- Job: ties a valve's poppet to its air piston, slides 10 mm, and shows the position outside.
- Datum: the top of the poppet's hub, z = 0, valve shut.
- Poppet: M8 thread, 14 mm deep. It hangs on a thin bellows, which must not be twisted.
- Guide: Ø14 bore from z = 43 to 70, closed to Ø13.97 at its upper end, which is pressed into its seat; above it an O-ring (13.5 × 2) in a Ø17.3 groove.
- Piston: Ø10 bore, underside at z = 76.5, web 6 mm; then a 2 mm washer and an M10 × 1.25 nut, 8.4 mm high. An O-ring (9.5 × 1.5) seals the hub in a Ø12.35 counterbore.
- Cap: Ø11 hole, outer face at z = 109.7. A striker is fitted to the stem's end by an 8-32 screw, with the valve held open.
- Load: 1,576 N pull if the poppet jams.
- 2,500 a year.

One bar of 304 does it, turned and threaded at both ends, with the sliding part ground to Ø13.92. That leaves 0.08 mm in the guide, 0.05 mm at its pressed end, and squeezes the O-ring by 15%.

The M8 end seats on a full shoulder. Its thread relief, Ø6.2, is the weakest section: 1,576 / 30.2 = 52 MPa.

At z = 76.5 a second shoulder takes the piston. A plain Ø9.95 journal, 6 mm long, fills its bore and squeezes the hub's O-ring by 20%. Tapered leads above both diameters keep their rings from being cut as they are pushed on. The hub's ring, 9.5 mm inside, must first pass the M10 thread, so it goes on over a thimble that covers the thread.

Any torque on the nut or striker would reach the bellows, so the stem has its own flats, 7 mm across, beyond the nut. They end 4.5 mm inside the cap when shut and stand 5.5 mm out when open, where a spanner reaches them as the striker goes on. The Ø6.35 tail shows 8 mm when shut and is tapped for the striker.

CAD program (CadQuery, mm):

```python
"""Stem. Ties poppet to piston and is held by flats beyond the nut; its tail shows the valve's position and takes a striker.
Drawn up from its M8 end: z = 0 here is z = -12 in the brief."""

import cadquery as cq

MOUNT_D = 4.17
M8 = 8
M10 = 10
BREAK = 0.3
LEAD, LEAD_L = 0.6, 1.6  # 20 degree lead-in for O-rings
SLIP = 0.05
RUN = 0.08
SHOULDER = 5
SHOULDER_Z = 16
SHELL_L = 77
SEAT_Z = 20
FLANGE_T = 12
WELD_NECK = 5
FLANGE_L = WELD_NECK + FLANGE_T
JOINT_GAP = 0.2
RING_H = 20
CAP_H = 21.5
HOUSING_H = RING_H + CAP_H
HUB_H = 27
BASE_T = 6.5
GUIDE_D = 14
FLOOR_GAP = 2
TAIL_D, TAIL_OUT = 6.35, 8
STUD_L, JOURNAL_L, JOURNAL_LEAD, NUT_END, RELIEF, RELIEF_W = 12, 7, 1, 18.5, 0.9, 2.5
DRIVE_D, FLATS, FLATS_L, FLATS_SUNK = 8.4, 7, 9, 4.5  # the flats stand out of the cap while the valve is open
MOUNT_DRILL, TAIL_DRILL_DEPTH, TAIL_TAP_DEPTH = 3.45, 10.5, 8
SHELL_Z = SHOULDER_Z + SHOULDER
FLANGE_Z = SHELL_Z + SHELL_L
BASE_Z = FLANGE_Z + FLANGE_L
HOUSING_Z = BASE_Z + JOINT_GAP
PISTON_Z = BASE_Z + BASE_T + FLOOR_GAP
STEM_Z = SEAT_Z + HUB_H - STUD_L
STEM_SHOULDER, STEM_L = PISTON_Z - STEM_Z, HOUSING_Z + HOUSING_H + TAIL_OUT - STEM_Z
DRIVE_END = STEM_L - TAIL_OUT - FLATS_SUNK


def half_section(*corners):
    """Sketch to revolve about Z, from (diameter, height) corners."""
    return cq.Workplane("XZ").polyline([(d / 2, z) for d, z in corners]).close()


def groove(outside, root, start, width):
    """Corners of a thread relief, from the bottom up."""
    return [(outside, start), (root, start), (root, start + width), (outside, start + width)]


rod, journal, start = GUIDE_D - RUN, M10 - SLIP, (M10 - DRIVE_D) / 2
relief, end = STEM_SHOULDER + JOURNAL_L, STEM_SHOULDER + NUT_END
stem = half_section(
    (0, 0), (M8 - 2 * start, 0), (M8, start),
    *groove(M8, M8 - 2 * RELIEF, STUD_L - RELIEF_W, RELIEF_W)[:3],
    (rod, STUD_L), (rod, STEM_SHOULDER - LEAD_L), (rod - 2 * LEAD, STEM_SHOULDER),
    (journal, STEM_SHOULDER), (journal, relief - JOURNAL_LEAD), (journal - 2 * LEAD, relief),
    *groove(M10, M10 - 2 * RELIEF, relief, RELIEF_W)[1:], (M10, end - start), (DRIVE_D, end),
    (DRIVE_D, DRIVE_END - BREAK), (DRIVE_D - 2 * BREAK, DRIVE_END), (TAIL_D, DRIVE_END),
    (TAIL_D, STEM_L - BREAK), (TAIL_D - 2 * BREAK, STEM_L), (0, STEM_L),
).revolve(360, (0, 0, 0), (0, 1, 0))

stem = (
    stem
    .faces(">Z").workplane(origin=(0, 0, STEM_L))
    .cskHole(MOUNT_D, MOUNT_D + BREAK, 90, depth=TAIL_TAP_DEPTH)
    .faces(">Z").workplane(origin=(0, 0, STEM_L))
    .hole(MOUNT_DRILL, TAIL_DRILL_DEPTH)
)

# spanner flats
flats = (
    cq.Workplane("XY", origin=(0, 0, DRIVE_END - FLATS_L / 2))
    .rarray(FLATS + DRIVE_D, 1, 2, 1)
    .box(DRIVE_D, DRIVE_D, FLATS_L)
)

result = stem.cut(flats)
```
